This is the outer half of a toy robot's left forearm, bent by hand. Datum: elbow axis, square to the seam; x backward, y up the arm, z outward from the seam.

- Upper arm: a disc of radius 9.5 from z 5.2 outward; a 6.4 mm pivot; a shoulder at z 6.15 that presses a 6.5 x 1.5 O-ring on your part. Its stop faces lie at 0° and 140° from +x. Bend: 0 to 80° forward.
- Hand: a 7 mm square peg, centred on the seam, through the end at y −35; its flange, 10 wide, begins at y −32.8.
- Inner half: seam from x −9.5 to 9.5 at y −35, −12.5 to 13 at −21 to −10, −11 to 12 at 3. A 2 x 8 screw at (0, −25.3), head 2.6 behind the seam; nest 4.05 wide, 1.2 deep.

Holding torque is 10 mN m. 200,000 a year.

The elbow decides the shape. A knuckle of 9.5 mm radius reaches 5 mm out from the seam, inside the upper arm's disc. Its flat face leaves 1.15 to the shoulder, so the 1.5 mm ring is squeezed by about a quarter and brakes the joint. The hole is 6.6 for the 6.4 pivot. Outside the knuckle the shell is cut back to a radius of 9.85, which clears the disc by about 0.35.

The shell's end faces lie at 0° and 220°. The first meets the upper arm when the arm is straight, the second after 80° of bend, so no separate stops are needed.

It is moulded in ABS with 2 mm walls. A 7.1 mm notch closes round the hand's square peg and keeps it from turning. One screw boss, with a 3.9 mm spigot, is enough: the pivot and shoulders hold the other end together. A raised panel decorates the outside.

CAD program (CadQuery, mm):

```python
"""Left forearm outer."""

import math
import cadquery as cq


def arch(*half):
    """A symmetric half section, from its corners between the seam and the middle."""
    return (*half, *((1 - x, z) for x, z in reversed(half) if x != 0.5))


def polar(centre, radius, angle):
    return centre[0] + radius * math.cos(math.radians(angle)), centre[1] + radius * math.sin(math.radians(angle))


def box_outline(x0, x1, y0, y1):
    return (x0, y0), (x1, y0), (x1, y1), (x0, y1)


WALL = 2
DRAFT, BOSS_DRAFT = 1, 0.6
SHUT_OFF = 3  # the lean of a notch's sides, where the mould's steel shuts on steel
PLAY = 0.15  # across a spigot's nest; the pivot's hole has 0.05 more
LEAD_IN = 0.3  # chamfer on bores, pegs and spigots
SMALL_PILOT, SMALL_BOSS = 1.55, 4.2  # for a thread-forming screw
SPIGOT = 1.2  # how far a boss nests in the other half
PIVOT_D = 6.4  # pivots round a screw
ELBOW_BEND = 80
FOREARM = 35
HAND_OUT = 3.5  # from the forearm's seam to the hand's
ELBOW_R = 9.5
KNUCKLE_HALF = 5
FOREARM_SCREW = (0, -25.3)
FOREARM_ROWS = ((-FOREARM, -9.5, 9.5, 8, 8), (-30, -11, 11, 9.5, 9), (-21, -12.5, 13, 12, 11.5), (-10, -12.5, 13, 12, 11.5), (3, -11, 12, 11, 11))
FOREARM_SHAPE, FOREARM_BLEND = arch((0, 0), (0.02, 0.62), (0.2, 1)), 0.2
FOREARM_PANEL = ((-5, -14), (6, -13), (6, -24), (2, -30), (-4, -28))


def slope(degrees):
    return math.tan(math.radians(degrees))


def outline(points, z=0, r=0, grow=0):
    """A polygon at height z, moved outward by grow, with corners of radius r."""
    corners = [cq.Vector(x, y, z) for x, y in points]
    if sum(a.x * b.y - a.y * b.x for a, b in zip(corners, corners[1:] + corners[:1])) < 0:
        corners.reverse()
    arcs = []
    for before, at, after in zip(corners[-1:] + corners[:-1], corners, corners[1:] + corners[:1]):
        into, away = (at - before).normalized(), (after - at).normalized()
        turn = math.atan2(into.cross(away).z, into.dot(away))
        out = cq.Vector(into.y + away.y, -into.x - away.x, 0).normalized()
        tip, half = at + out * (grow / math.cos(turn / 2)), abs(turn) / 2
        bulge = out * math.copysign(r / math.cos(half) - r, -turn)
        arcs.append((tip - into * (r * math.tan(half)), tip + bulge, tip + away * (r * math.tan(half))) if r and half > 0.02 else (tip,))
    edges = []
    for arc, following in zip(arcs, arcs[1:] + arcs[:1]):
        edges += [cq.Edge.makeThreePointArc(*arc)] if len(arc) > 1 else []
        edges.append(cq.Edge.makeLine(arc[-1], following[0]))
    return cq.Wire.assembleEdges(edges)


def prism(points, z0, z1, r=0, grow=0, draft=DRAFT):
    """A polygon drawn from z0 to z1; it narrows on the way by the draft."""
    return cq.Solid.makeLoft([outline(points, z0, r, grow), outline(points, z1, r, grow - abs(z1 - z0) * slope(draft))], True)


def post(at, d, z0, z1, draft=BOSS_DRAFT):
    """A round post of diameter d at z0 that narrows toward z1 by the draft."""
    foot, high = cq.Vector(*at, z0), z1 - z0
    return cq.Solid.makeCone(d / 2, d / 2 - high * slope(draft), high, foot) if draft else cq.Solid.makeCylinder(d / 2, high, foot)


def profile(rows):
    """Close rows on smooth curves that pass through the given ones without overshooting them."""
    given = [(y, -x0, x1, above, below) for y, x0, x1, above, below in rows]
    steps = [math.hypot(b[0] - a[0], max(abs(v - u) for u, v in zip(a[1:], b[1:]))) for a, b in zip(rows, rows[1:])]
    rates = [[(v - u) / h for u, v in zip(a, b)] for a, b, h in zip(given, given[1:], steps)]
    slopes = [rates[0], *([2 * p * q / (p + q) if p * q > 0 else 0 for p, q in zip(a, b)] for a, b in zip(rates, rates[1:])), rates[-1]]
    fine = []
    for k, h in enumerate(steps):
        for t in (i / 40 for i in range(40)):
            fine.append([(1 + 2 * t) * (1 - t) ** 2 * a + t * (1 - t) ** 2 * h * p + t * t * (3 - 2 * t) * b + t * t * (t - 1) * h * q for a, b, p, q in zip(given[k], given[k + 1], slopes[k], slopes[k + 1])])
    return [*fine, list(given[-1])]


def between(table, keys, key):
    k = min(max(sum(low <= key for low in keys), 1), len(keys) - 1)
    share = min(max((key - keys[k - 1]) / (keys[k] - keys[k - 1]), 0), 1)
    return [a + (b - a) * share for a, b in zip(table[k - 1], table[k])]


def sunk(depth):
    """Evenly spaced rows of the surface that lies depth under the form's skin (above it, if negative)."""
    fine = profile(FOREARM_ROWS)
    heights, rows = [r[0] for r in fine], []
    low, high = heights[0] + depth, heights[-1] - depth
    for y in (low + (high - low) * k / 200 for k in range(201)):
        near = [[v - depth * math.cos(a) for v in between(fine, heights, y + depth * math.sin(a))[1:]] for a in (k * math.pi / 30 for k in range(-15, 16))]
        rows.append([y, *((min if depth > 0 else max)(column) for column in zip(*near))])
    run = [0]
    for a, b in zip(rows, rows[1:]):
        run.append(run[-1] + math.dist(a, b))
    count = min(max(round(run[-1] / 4), 14), 22)
    return [between(rows, run, run[-1] * k / count) for k in range(count + 1)]


def bspline(p):
    """The uniform cubic B-spline with poles p, drawn through its points at the knots."""
    points = [
        p[0],
        (p[1] * 3 + p[2] * 7 + p[3] * 2) * (1 / 12),
        *((a + b * 4 + c) * (1 / 6) for a, b, c in zip(p[2:], p[3:], p[4:-2])),
        (p[-4] * 2 + p[-3] * 7 + p[-2] * 3) * (1 / 12),
        p[-1],
    ]
    tangents = [(p[1] - p[0]) * 3, (p[-1] - p[-2]) * 3]
    return cq.Edge.makeSpline(points, tangents=tangents, parameters=[float(k) for k in range(len(points))], scale=False)


def half_section(row, lean, past):
    """The closed section of the form's half at one row; it starts and ends that far past the seam."""
    y, left, right, high = row[:4]
    corners = [cq.Vector(-left + (left + right) * x, y + lean * high * z, high * z) for x, z in FOREARM_SHAPE]
    first, last = (a + (a - b) * (past / b.z) for a, b in (corners[:2], corners[:-3:-1]))
    poles = [first, *(at + (near - at) * FOREARM_BLEND for a, at, b in zip(corners, corners[1:], corners[2:]) for near in (a, at, b)), last]
    return cq.Wire.assembleEdges([bspline(poles), cq.Edge.makeLine(last, first)])


def leans(rows):
    return [slope(DRAFT) * (1 - 2 * (row[0] - rows[0][0]) / (rows[-1][0] - rows[0][0])) for row in rows]


def hull(depth=0):
    """One half of the form, standing on +Z and running a little past the seam; its ends lean by the draft."""
    rows = sunk(depth)
    past = 2 + depth / 3 + abs(rows[0][0]) / 200
    return cq.Workplane(obj=cq.Solid.makeLoft([half_section(row, lean, past) for row, lean in zip(rows, leans(rows))]))


def height(solid, at):
    """How high a solid stands above a point of the seam."""
    line = cq.Edge.makeLine(cq.Vector(*at, 0), cq.Vector(*at, 40))
    return max(vertex.Z for vertex in line.intersect(solid).Vertices())


def patch(points, top, bottom, r=0, grow=0):
    """The layer of the form between two depths, within an outline."""
    return hull(top).intersect(prism(points, 0.5, 40, r, grow + 0.2 * DRAFT)).cut(hull(bottom))


UNDER_SEAM = cq.Workplane().box(300, 450, 20, centered=False).translate((-150, -150, -20))


def boss(at, top=-0.5, foot=40):
    """A screw boss that hangs from a shell's wall down to top."""
    return post(at, SMALL_BOSS, top, foot, -BOSS_DRAFT)


def spigot(at):
    """Its end, which nests in the other half and locates it."""
    return cq.Workplane(origin=(*at, 0.4)).circle((SMALL_BOSS - 0.3) / 2).extrude(-0.4 - SPIGOT).faces("<Z").chamfer(LEAD_IN)


def pilot(at, room):
    """Its hole, cored down to the wall."""
    floor = min(height(room.val(), polar(at, SMALL_PILOT / 2, a)) for a in range(0, 360, 90))
    return post(at, SMALL_PILOT, -SPIGOT, min(floor, -SPIGOT + 11 * SMALL_PILOT))


def notch(points, top):
    """An opening from the seam, with its outline at top; its sides lean so that core and cavity shut on each other without rubbing."""
    return prism(points, top, -4, draft=-SHUT_OFF)


CUFF_EDGE = 180 - ELBOW_BEND / 2  # the faces that meet when the elbow is fully bent


def forearm_body(depth=0):
    body = hull(depth)
    if not depth:
        body = body.union(patch(FOREARM_PANEL, -0.6, 0.5, r=1))
        body = body.union(patch(FOREARM_PANEL, -1, 0.3, r=0.6, grow=-1.8))
    cuff = ((0, 0), (25, 0), (25, 20), (-25, 20), polar((0, 0), 25, CUFF_EDGE + ELBOW_BEND))
    return (
        body.cut(prism(cuff, -5, 20, grow=depth - 5 * slope(DRAFT), draft=-DRAFT))
        .cut(post((0, 0), 2 * (ELBOW_R + 0.35 + depth), KNUCKLE_HALF - depth, 20, -DRAFT))
        .union(post((0, 0), 2 * (ELBOW_R + 0.07 - depth), -4 - depth, KNUCKLE_HALF - depth, DRAFT))
    )


def forearm_notch():
    return notch(box_outline(-HAND_OUT - 0.05, HAND_OUT + 0.05, -FOREARM - 1, WALL + 0.7 - FOREARM), HAND_OUT + 0.05)


def forearm_half():
    room = forearm_body(WALL)
    return (
        forearm_body()
        .cut(room.cut(boss(FOREARM_SCREW)))
        .cut(UNDER_SEAM)
        .cut(forearm_notch())
        .union(spigot(FOREARM_SCREW))
        .cut(pilot(FOREARM_SCREW, room))
        .cut(post((0, 0), PIVOT_D + PLAY + 0.05, 1, 10, 0))
    )


result = forearm_half()
```
